Four control tabs need an insulating support that stands on a module's baseplate and survives receptacles being pushed on and pulled off, 53 N each way per tab. Take z from the heat sink, x from the module's centreline and y from the tabs' centreline.

The tabs are 0.5 mm thick in x and 2.8 mm wide in y, at x ±7.5 and ±13.5. Each has 1.2 mm holes at z 13, 16 and 19, and a solder tail at z 7.5 to 9.5 that runs to y −6 and must stay reachable. The blades must be free above z 22.

The plate's top is at z 3, with holes 3 mm in diameter and 1.5 mm deep at x ±10.5. The housing comes down later. Its floors, z 20 to 22, have openings 8.9 x 5.2 mm at x ±10.5, which this part should close, and solid floor from x ±3.7 to ±6.05.

Gel surrounds it to z 11. V-0, −40 to 125 °C. 200,000 a year.

Moulding round the tabs fixes all four in one shot, so this is an insert moulding in PBT-GF30 V0, opened along y with the tabs edgewise in the parting.

Each tab runs up a post 2.5 mm wide and 4.8 mm deep, which leaves 1 mm of plastic on every side. Plastic fills the three holes in the blade. A 53 N pull shears six faces of 1.13 mm², about 8 MPa. The tail comes out 3.6 mm past the post for soldering.

Posts stand in pairs under heads 8.5 mm wide that rise to z 22 and fill the housing's openings with 0.2 mm a side. Silicone adhesive closes that gap, and beds the sole on the plate. Chamfers round the tops of the heads lead them in. A bar joins the heads at z 19.85, 0.15 mm under the solid floor, so the housing traps it against a pull. A push goes down the posts to the sole.

Two 2.8 mm pegs, 1.2 mm long, locate it in the plate. Windows between the posts keep the sections near 2 mm.

CAD program (FreeCAD, mm):

```python
"""Tab carrier. Moulded round the four tabs and through their anchor holes."""

import math

import FreeCAD as App
import Part
from FreeCAD import Vector

HEIGHT = 30.5
PLATE_T = 3
LEAD_IN = 0.3
DRAFT = 0.75
WALL = 2
PLAY = 0.2
SNUG = 0.15
POCKET_Z = 22
FLOOR_Z = POCKET_Z - WALL
TAB_W, TAB_T, TAB_TIP, TAB_HOLE, TAB_HOLE_Z = 2.8, 0.5, 0.5, 1.2, 28.75
GATE_TAB_X, SENSE_TAB_X = 13.5, 7.5
TAIL_W, TAIL_L, TAIL_Z, EYE_D, ANCHOR_ZS = 2, 6, 8.5, 0.8, (13, 16, 19)
TAB_HOLES = [(TAIL_W / 2 - TAIL_L, TAIL_Z, EYE_D), *[(0, z, TAB_HOLE) for z in (*ANCHOR_ZS, TAB_HOLE_Z)]]
POST_W, CARRIER_L, HEAD_CHAMFER = 2.5, 4.8, 0.5
PEG_D = 2.8
PEG_H = 1.2
HEAD_X, HEAD_W = (GATE_TAB_X + SENSE_TAB_X) / 2, GATE_TAB_X - SENSE_TAB_X + POST_W
TAB_XS = [GATE_TAB_X, SENSE_TAB_X, -GATE_TAB_X, -SENSE_TAB_X]  # gate and sense tab of one pair, then of the other


def tab_outline():
    """(y, z): the blade runs down through the carrier and turns into a solder tail under the gel."""
    edge, low, high = TAB_W / 2, TAIL_Z - TAIL_W / 2, TAIL_Z + TAIL_W / 2
    return [(-TAIL_L, low), (edge, low), (edge, HEIGHT - TAB_TIP), (edge - TAB_TIP, HEIGHT),
            (TAB_TIP - edge, HEIGHT), (-edge, HEIGHT - TAB_TIP), (-edge, high), (-TAIL_L, high)]


def make_control_tab():
    points = [Vector(-TAB_T / 2, y, z) for y, z in tab_outline()]
    blade = Part.Face(Part.makePolygon(points + points[:1])).extrude(Vector(TAB_T, 0, 0))
    holes = [Part.makeCylinder(d / 2, TAB_T, Vector(-TAB_T / 2, y, z), Vector(1, 0, 0)) for y, z, d in TAB_HOLES]
    return blade.cut(holes)


def carrier_wires(y, inset):
    """The outer outline and the three windows at y, with the material drawn in by inset all round."""
    head_h, bar_h = POCKET_Z - PLATE_T, FLOOR_Z - SNUG - PLATE_T
    inner, outer = HEAD_X - HEAD_W / 2, HEAD_X + HEAD_W / 2
    bottom, bar_top, head_top = PLATE_T + inset, PLATE_T + bar_h - inset, PLATE_T + head_h - inset
    outlines = [[(-outer + inset, bottom), (outer - inset, bottom), (outer - inset, head_top),
                 (inner + inset, head_top), (inner + inset, bar_top), (-inner - inset, bar_top),
                 (-inner - inset, head_top), (-outer + inset, head_top)]]
    for x, half_w, top in ((0, inner, bar_top - WALL), (-HEAD_X, HEAD_W / 2 - POST_W, head_top - WALL),
                           (HEAD_X, HEAD_W / 2 - POST_W, head_top - WALL)):
        left, right = x - half_w - inset, x + half_w + inset
        low, high = PLATE_T + WALL - inset, top + 2 * inset
        outlines.append([(left, low), (right, low), (right, high), (left, high)])
    return [Part.makePolygon([Vector(x, y, z) for x, z in points + points[:1]]) for points in outlines]


def carrier_body():
    """Four posts on a pegged sole; two heads rise into the housing's openings, and the bar between them is trapped under its floors."""
    inset = CARRIER_L / 2 * math.tan(math.radians(DRAFT))
    halves = []
    for y in (-CARRIER_L / 2, CARRIER_L / 2):
        frame, *windows = [Part.makeLoft([middle, end], True, True)
                           for middle, end in zip(carrier_wires(0, 0), carrier_wires(y, inset))]
        halves.append(frame.cut(windows).Solids[0])
    body = halves[0].fuse(halves[1]).Solids[0]

    # top edges of the heads, without the parting line at y = 0
    rims = [e for e in body.Edges if e.CenterOfMass.z > POCKET_Z - PLAY and abs(e.CenterOfMass.y) > PLAY]
    body = body.makeChamfer(HEAD_CHAMFER, rims)

    pegs = []
    for x in (-HEAD_X, HEAD_X):
        peg = Part.makeCylinder(PEG_D / 2, 2 * PEG_H, Vector(x, 0, PLATE_T - PEG_H))
        pegs.append(peg.makeChamfer(LEAD_IN, [e for e in peg.Edges if e.BoundBox.ZMax < PLATE_T]))
    return body.fuse(pegs)


body, tab = carrier_body(), make_control_tab()
result = body.cut([tab.translated(Vector(x, 0, 0)) for x in TAB_XS])
Part.show(result)
```
